- Bent link between two small joints of a robot arm. Each arm has two, which makes 6 a year.
- Datum: the first joint's plane, axis z. The second axis is tilted by 60 degrees. The axes meet 42.8 mm from each joint plane.
- Each end takes a bonded aluminium collar: 63.2 across, then a sleeve 58.4 across from 11 to 16 mm off the joint plane.
- Joint modules reach in from both ends. At the first: 54 across to 28.5 mm, 36 across to 33.5, 26 across to 36. At the second: 50 across to 25.5 mm with screw heads to 27.5, then 40 across to 32 with plugs and leads to 39.
- A flat lead lies coiled inside at a radius of about 22 mm, and is plugged in through the open end.
- Bending: 9 Nm at peak.
- It works among wet leaves, and every gram loads the joints behind it.

The modules nearly fill this link, so it can only be a thin bent tube. Sintered PA12 gives the bend and the inside in one piece.

The bore is 58.7 mm all the way: the collar's sleeve plus 0.15 for glue, and room for the coiled lead. Outside it is 64.6, a little over the collar, which leaves a wall of 2.95 mm. At 9 Nm a straight tube of this section would see about 1 MPa. A bend as tight as this one flattens a little under load, which can raise that about sevenfold, to just under 8 MPa; sintered PA12 breaks at over 40. The glue round the short sleeve sees about 0.7 MPa, so neither is near its limit.

Each end runs straight for 5 mm, as far as the sleeve reaches. The 60 degree bend between them takes all the length that is left, with a radius of 46 mm on the centre line. The surface has no ribs or edges for leaves to catch on, and lacquer seals it.

The model, in build123d:

```python
"""Wrist."""

from typing import NamedTuple
from build123d import *

WRIST_BEND = 60
WRIST_L = 42.8
BOND = 0.15


class Module(NamedTuple):
    """A joint module. Its z runs from the motor to the output, and is 0 between the two shells."""

    name: str
    seat: float  # the module's diameter, which the bonded collars take
    collar: float  # the bonded collars' outside diameter
    motor: tuple  # stator outside, inside
    cross: tuple  # crossed roller bearing: bore, outside, width
    cup: float  # flexspline
    spline: float  # circular spline
    count: int  # screws in a circle
    nose: tuple  # flexspline screws: size, circle
    reach: int  # length of the radial screws
    sleeve: tuple  # the collar's end that is bonded into a shell: diameter, length
    flange: tuple  # screws of the flange on the bearing's outer ring: size, circle
    lock: float  # thread of the lock ring on its inner ring
    boss: float  # the flexspline's


SMALL = Module("Small", 58, 63.2, (38, 22), (25, 41, 8), 35.6, 50, 4, (2.5, 18), 6, (58.4, 5), (2, 47), 24, 23)
COLLAR_END = 11
SMALL_R, WRIST_STRAIGHT = 32.3, 16
Z = Vector(0, 0, 1)
CUT = Mode.SUBTRACT
WRIST_END = Pos(0, 0, WRIST_L) * Rot(0, WRIST_BEND, 0) * Pos(0, 0, WRIST_L)

with BuildPart() as part:
    with BuildLine() as path:
        Line((0, 0, COLLAR_END), (0, 0, WRIST_STRAIGHT))
        TangentArc((0, 0, WRIST_STRAIGHT), bent := (WRIST_END * Pos(0, 0, -WRIST_STRAIGHT)).position, tangent=Z)
        Line(bent, (WRIST_END * Pos(0, 0, -COLLAR_END)).position)
    with BuildSketch(Plane.XY.offset(COLLAR_END)):
        Circle(SMALL_R)
        Circle(SMALL.sleeve[0] / 2 + BOND, mode=CUT)
    sweep(path=path.wire())

result = part.part
```
